- Keeps water from the gear motor that lies inside a turning mop roller, and holds the motor still.
- Datum: the motor's front face, z toward its shaft.
- Motor: 28 mm across, back at z = -63, centring ring 10 mm across and 2 high, two M2.5 holes 21 mm apart, 6 mm shaft. It gives 0.35 N m, 0.6 at the limit, and sheds about 9 W; its cut-out opens at 85 °C.
- Around it: a tube of 34 mm bore that turns at 180 rpm, of ABS 1.5 mm thick, with 4 mm of wet pile on it.
- Open end: a cap closes it at z = -73, with a collar of 29.7 mm that reaches 2.6 mm inside.
- Shaft seal: 6 × 12 × 4 mm.
- A drive piece on the shaft begins at z = 8.
- Dirty water and detergent outside.
- 200,000 a year.

The space between a 28 mm motor and a 34 mm turning tube must hold a wall, running clearance and a mould's draft. I make the sleeve 33 mm outside at its open end, which leaves 0.5 mm to the tube, and let it taper toward the shaft. The wall is 1.6 mm, with 2 mm where the motor bears and 1.5 mm round the shaft seal.

The bore narrows to 28.3 mm at the motor's face, which still leaves over 0.1 mm all round; the motor's ring centres it, in a hole of 10.1 mm with 0.05 mm all round. Toward the back the gap grows, and heat-conducting paste fills it. Through the wall, 9 W costs about 8 °C. The still air between sleeve and tube, 0.9 mm on average along the motor, costs about 40 °C more. The tube's ABS adds about 10 °C, and the wet pile about as much. From water at 20 °C that makes about 88 °C, so at full load the motor passes its cut-out's 85 °C and the mop stops. The tube must be of aluminium instead: it costs next to nothing itself and spreads the heat along the pile, which then costs about 5 °C, so that the motor stays near 73 °C. Run it so at full load until its heat is steady, before the mould is cut.

PBT with 30% glass takes up little water and can be welded to a cap of the same material. But water above about 60 °C slowly breaks plain grades down, and beside this motor the wall can get hotter than that, so it must be a grade stabilised against hydrolysis.

The motor bears on a raised face 0.4 mm high, clear of the corner's fillet. Two screws take its torque: 0.6 N m / 21 mm = 29 N each. Their holes lie outside the shaft seal, so both screws are bedded in sealant. In front, a nose 15 mm across holds the shaft seal, pressed in by 0.04 mm. It ends 1.6 mm before the drive piece and leaves room for the screw heads.

The model, in FreeCAD:

```python
"""Motor sleeve. The motor lies in it in heat-conducting paste. Its front face, the brief's datum, is at z = 88 here."""

import math

import FreeCAD as App
import Part
from FreeCAD import Vector

DRAFT = 0.6
ROOT = 0.6


def prism(d, z0, z1, draft=DRAFT):
    """The disc extruded from level z0 to z1; it narrows toward z1."""
    h = abs(z1 - z0)
    top = d / 2 - h * math.tan(math.radians(draft))
    return Part.makeCone(d / 2, top, h, Vector(0, 0, z0), Vector(0, 0, 1 if z1 > z0 else -1))


def pierce(x, y, d, z0, z1):
    return Part.makeCylinder(d / 2, z1 - z0, Vector(x, y, z0))


def edges_at(shape, z):
    return [e for e in shape.Edges if abs(e.CenterOfMass.z - z) < 0.001]


def hollow(d, z0, z1, r):
    """Pocket with a fillet round its floor."""
    solid = prism(d, z0, z1)
    return solid.makeFillet(r, edges_at(solid, z1))


MOP_MOTOR_D = 28
MOP_MOTOR_FACE = 88
MOP_MOTOR_HOLES = 21
SLEEVE_MOUTH = 15

sleeve = prism(33, SLEEVE_MOUTH, MOP_MOTOR_FACE + 2)
sleeve = sleeve.fuse(prism(15, MOP_MOTOR_FACE + 2, MOP_MOTOR_FACE + 6.4))
sleeve = sleeve.cut(hollow(29.8, SLEEVE_MOUTH, MOP_MOTOR_FACE + 0.4, ROOT))
sleeve = sleeve.fuse(prism(MOP_MOTOR_D - 1.4, MOP_MOTOR_FACE + 0.4, MOP_MOTOR_FACE, 20)).removeSplitter()  # seats the motor clear of the fillet
sleeve = sleeve.cut(pierce(0, 0, 11.96, MOP_MOTOR_FACE + 2.2, MOP_MOTOR_FACE + 7))  # seat of a shaft seal 6 x 12 x 4
sleeve = sleeve.cut(pierce(0, 0, 10.1, MOP_MOTOR_FACE, MOP_MOTOR_FACE + 3))
for s in (-1, 1):
    sleeve = sleeve.cut(pierce(s * MOP_MOTOR_HOLES / 2, 0, 2.7, MOP_MOTOR_FACE, MOP_MOTOR_FACE + 3))

result = sleeve.removeSplitter()
Part.show(result)
```
